- Holds a brake solenoid and two encoder read heads across the end of a robot joint.
- Datum: the joint's axis; angles from the joint's side branch.
- Lies on ribs whose milled seats end at 84.6 mm diameter. On a 39 mm radius are M2.5 studs at 60°, 180° and 300°, and 2 mm pins at 135° and 255°.
- On the same radius it carries M3 studs, 3 mm long, at 0°, 120° and 240°.
- Solenoid: M8 x 0.5 neck, 18 mm out at 150°. Its pin takes 50 N sideways when the brake catches.
- Read heads: two M2 screws, 16.5 mm out and 5 mm either side of the 210° line. They must return to the same place after service.
- A spinning stack of 25 mm diameter rises through the middle.
- Supply leads, about 35 mm out, and a long 3 mm key, 38.5 mm out, pass at −22°; motor leads pass at 90° to 105°.
- 3,000 a year.

This is a flat plate with many openings, so I laser-cut it, then ream and tap the holes that need it. The slot for the second pin is milled in the same setting as the reamed hole, because a laser holds only about 0.1 mm. Steel of 3 mm gives the solenoid's fine thread six turns and the M3 studs six, with no inserts. That is ample for 50 N on the pin.

The read heads need repeatable placing, which screws in clearance holes cannot give. One pin therefore enters a reamed 2.03 mm hole. The other stands in a 2.04 mm slot that points at the first, so the plate is located without fighting small errors in pin spacing.

The centre hole is 26 mm, 0.5 mm clear of the spinning stack all round, so the plate lifts off over it. Two notches 12 mm wide, open to the rim, let the leads and the key pass and let the plate come out with the leads in place. The outside is 83.6 mm, 0.5 mm inside the edge of the ribs' seats.

The part in build123d (millimetres):

```python
"""Large brake plate. Here Z = 0 is its underside, which lies on the ribs; the joint's axis is Z and the branch is at +X."""

import math
from dataclasses import dataclass
from build123d import *

PITCH = {2: 0.4, 2.5: 0.45, 3: 0.5, 4: 0.7, 5: 0.8, 6: 1}
CLEAR = {2: 2.4, 2.5: 2.9, 3: 3.4, 4: 4.5, 5: 5.5, 6: 6.6}
HEAD = {2: 3.8, 2.5: 4.5, 3: 5.5, 4: 7, 5: 8.5, 6: 10}
KEY = {2: 1.5, 2.5: 2, 3: 2.5, 4: 3, 5: 4, 6: 5}
BEARING_WIDTH = 5
SEAL_WIDTH = 3
BEARING_PLATE = 2
PLATE_NOSE = 1
WAVE_GAP = 1
RING_GROOVE = 0.7
BRAKE_PLATE, BRAKE_PLATE_HOLE_R, NOTCH_ANGLES, NOTCH_WIDTH, PLATE_DOWELS = 3.04, 13, (-22, 97), 12, (135, 255)
PLATE_DOWEL_HOLE, PLATE_SLOT_WIDTH, PLATE_SLOT_PLAY = 2.03, 2.04, 0.6
SOLENOID_AT = 18
SOLENOID_ANGLE = 150
SOLENOID_THREAD = 8
READER_ANGLE = 210
READER_SCREWS = [(16.5, -5), (16.5, 5)]
BOARD_PILLAR = 12
CAP_ANGLES, BOSS_ANGLES = (0, 120, 240), (60, 180, 300)


@dataclass(frozen=True)
class JointSize:
    """One size of joint. Z runs from the output to the cap, with 0 where the branch (+X) leaves."""
    name: str
    # the skin
    r: float
    belly: float
    top_r: float
    top: float
    edge: float
    dish: float
    seam: float
    slant: float
    branch: float
    blend: float
    out: float
    rim: float
    band: float
    lip_r: float
    lip: float
    pillar_circle: float
    # flanges and housing
    screw: float
    screw_length: float
    screw_circle: float
    dowel: float
    pilot_r: float
    pilot: float
    cord: float
    groove: float
    hub_screw: float
    hub_screw_length: float
    hub_circle: float
    arm_r: float
    arm_screw: float
    arm_screw_length: float
    front_bore: float
    rear_bore: float
    web: float
    web_circle: float
    web_screw_length: float
    board_r: float
    lead_r: float
    wire: float
    core_pins: tuple
    # the catalogue's cup-type strain wave set (CSG-14-2A, CSG-20-2A)
    gear_size: int
    gear_r: float
    gear_length: float
    gear_circle: float
    gear_screws: int
    spline: float
    spline_pilot_r: float
    spline_pilot: float
    boss_r: float
    boss: float
    boss_bore_r: float
    boss_circle: float
    boss_screws: int
    boss_screw: float
    # output bearing, clamp ring and motor
    gear_screw_kind: str
    gear_screw_length: float
    boss_screw_length: float
    race_r: float
    race: float
    raceway: float
    clamp_r: float
    clamp: float
    snout_seal_r: float
    snout_seal: float
    flange_r: float
    case_r: float
    case_flange: float
    stator_r: float
    stator: float
    stator_gap: float
    stack: float
    slots: int
    poles: int
    rotor_r: float
    rotor_bore: float

    def __post_init__(self):
        z = {"z_front": -self.out + self.rim + self.band, "z_race": -self.out + self.rim}
        z["z_lift"] = -self.out + self.screw_length + self.screw + 0.5  # the output screws' heads rise so far, clear of their threads
        z["z_cup"] = z["z_race"] + self.race
        z["z_clamp"] = z["z_cup"] + self.boss
        z["z_snout"] = z["z_clamp"] + self.clamp
        z["z_gear"] = z["z_cup"] + self.gear_length
        z["z_spline"] = z["z_gear"] - self.spline
        z["z_case"] = z["z_gear"] + BEARING_PLATE
        z["z_web"] = z["z_case"] + self.case_flange
        z["z_bearing"] = z["z_gear"] - PLATE_NOSE + SEAL_WIDTH + WAVE_GAP
        z["z_stator"] = z["z_bearing"] + BEARING_WIDTH + self.stator_gap
        z["z_stack"] = z["z_stator"] + (self.stator - self.stack) / 2
        z["z_wall"] = z["z_stator"] + self.stator + 1
        z["z_rear"] = z["z_wall"] + 1
        z["z_ring"] = z["z_rear"] + BEARING_WIDTH
        z["z_end"] = z["z_ring"] + RING_GROOVE + 1
        z["z_hub"] = z["z_end"] + 0.5
        z["z_guard"] = z["z_hub"] + 6.3
        z["z_plate"] = z["z_guard"] + 0.5
        z["z_deck"] = z["z_plate"] + BRAKE_PLATE
        z["z_board"] = z["z_deck"] + BOARD_PILLAR
        z["cup_r"] = round(self.gear_size * 1.27, 1)  # a gear's size is its pitch diameter in tenths of an inch
        z["mouth_r"] = self.screw_circle + HEAD[self.screw] / 2 + 0.25
        z["key_way_r"] = self.screw_circle - 0.6 * KEY[self.screw]  # the inner side of a hexagon key in an output screw
        self.__dict__.update(z)


LARGE = JointSize(
    "Large", r=45, belly=47, top_r=45.3, top=60, edge=5.5, dish=1.5, seam=42.5, slant=7, branch=50, blend=2.5,
    out=65, rim=5, band=8, lip_r=43.8, lip=3, pillar_circle=39,
    screw=4, screw_length=12, screw_circle=38.5, dowel=3, pilot_r=35, pilot=4.5, cord=1.5, groove=2,
    hub_screw=4, hub_screw_length=12, hub_circle=20, arm_r=40.5, arm_screw=3, arm_screw_length=10,
    front_bore=42, rear_bore=43.8, web=5, web_circle=34, web_screw_length=12, board_r=41.5, lead_r=33, wire=1.7,
    core_pins=((-54, 10), (-42, 14), (-31, 21), (-14, 22), (-3, 27), (14, 22), (31, 16), (42, 11), (54, 8)),
    gear_size=20, gear_r=35, gear_length=29, gear_circle=31, gear_screws=16, spline=7.5, spline_pilot_r=27, spline_pilot=3,
    boss_r=16, boss=3, boss_bore_r=8, boss_circle=12, boss_screws=8, boss_screw=5,
    gear_screw_kind="Screw", gear_screw_length=45, boss_screw_length=12, race_r=25.7, race=10, raceway=2.8, clamp_r=16.5, clamp=7, snout_seal_r=15, snout_seal=6,
    flange_r=38, case_r=30, case_flange=12, stator_r=27.5, stator=31, stator_gap=-1, stack=25, slots=18, poles=16, rotor_r=16.5, rotor_bore=11)
FLIP = Rot(X=180)


def polar(r, angle):
    return r * math.cos(math.radians(angle)), r * math.sin(math.radians(angle))


def around(r, z, angles, below=False):
    """Places on a circle that look along +Z, or along -Z."""
    return [Pos(*polar(r, a), z) * (FLIP if below else Location()) for a in angles]


@dataclass
class Holes:
    """Like holes; each place looks out of the work. Kinds: drill, flat (a counterbore), tap, ream."""
    kind: str
    d: float
    depth: float
    places: list
    through: bool = True
    sink: float = 0
    fine: float = 0

    @property
    def pitch(self):
        return self.fine or PITCH[self.d]

    @property
    def drill_d(self):
        return round(self.d - self.pitch, 2) if self.kind == "tap" else round(self.d - 0.2, 1) if self.kind == "ream" else self.d

    @property
    def drill_depth(self):
        return self.depth + (3 * self.pitch if self.kind == "tap" else 1 if self.kind == "ream" else 0)

    def cutter(self):
        r, core = self.d / 2, self.drill_d / 2
        mouth = [(0, 1), (self.sink / 2, 1), (self.sink / 2, 0), (r, r - self.sink / 2)] if self.sink else [(0, 0), (r, 0)]
        if self.through or self.kind == "flat":
            floor = [(0, -self.depth)]
        else:
            floor = [(core, -self.depth), (core, -self.drill_depth), (0, -self.drill_depth - 0.6 * core)]
        wire = Wire.make_polygon([(u, 0, v) for u, v in (*mouth, (r, -self.depth), *floor)])
        return Solid.revolve(Face(wire), 360, Axis.Z)


def drill(sets):
    """Cuts these holes in the part that is being built."""
    for holes in sets.values():
        cutter = holes.cutter()
        add([cutter.moved(place) for place in holes.places], mode=Mode.SUBTRACT)


def plate_dowels(j, z):
    return around(j.pillar_circle, z, PLATE_DOWELS)


def brake_plate_sketch(j):
    with BuildSketch() as sketch:
        Circle(j.board_r + 0.3)
        Circle(BRAKE_PLATE_HOLE_R, mode=Mode.SUBTRACT)  # it lifts off over the spinning stack
        with Locations([Rot(Z=a) * Pos(j.case_r + 10, 0) for a in NOTCH_ANGLES]):  # for the supply leads with the key, and for the motor's leads
            RectangleRounded(20, NOTCH_WIDTH, 2, mode=Mode.SUBTRACT)
        with Locations([polar(j.pillar_circle, a) for a in BOSS_ANGLES]):
            Circle(CLEAR[2.5] / 2, mode=Mode.SUBTRACT)
    return sketch.sketch


def reader_screws(z):
    return [Rot(Z=READER_ANGLE) * Pos(*p, z) for p in READER_SCREWS]


def brake_plate_slot(j):
    """The second dowel stands in a slot, whose length (X) points at the first."""
    return plate_dowels(j, BRAKE_PLATE)[1] * Rot(Z=sum(PLATE_DOWELS) / 2 + 90)


def brake_plate_holes(j):
    return {"dowel": Holes("ream", PLATE_DOWEL_HOLE, BRAKE_PLATE, plate_dowels(j, BRAKE_PLATE)[:1]),
            "cap pillars": Holes("tap", 3, BRAKE_PLATE, around(j.pillar_circle, BRAKE_PLATE, CAP_ANGLES)),
            "reader screws": Holes("tap", 2, BRAKE_PLATE, reader_screws(BRAKE_PLATE)),
            "solenoid": Holes("tap", SOLENOID_THREAD, BRAKE_PLATE, around(SOLENOID_AT, BRAKE_PLATE, [SOLENOID_ANGLE]), fine=0.5)}


j = LARGE

with BuildPart() as part:
    extrude(brake_plate_sketch(j), BRAKE_PLATE)
    drill(brake_plate_holes(j))
    with BuildSketch(Plane(brake_plate_slot(j))):
        SlotCenterToCenter(PLATE_SLOT_PLAY, PLATE_SLOT_WIDTH)
    extrude(amount=-BRAKE_PLATE, mode=Mode.SUBTRACT)

result = part.part
```
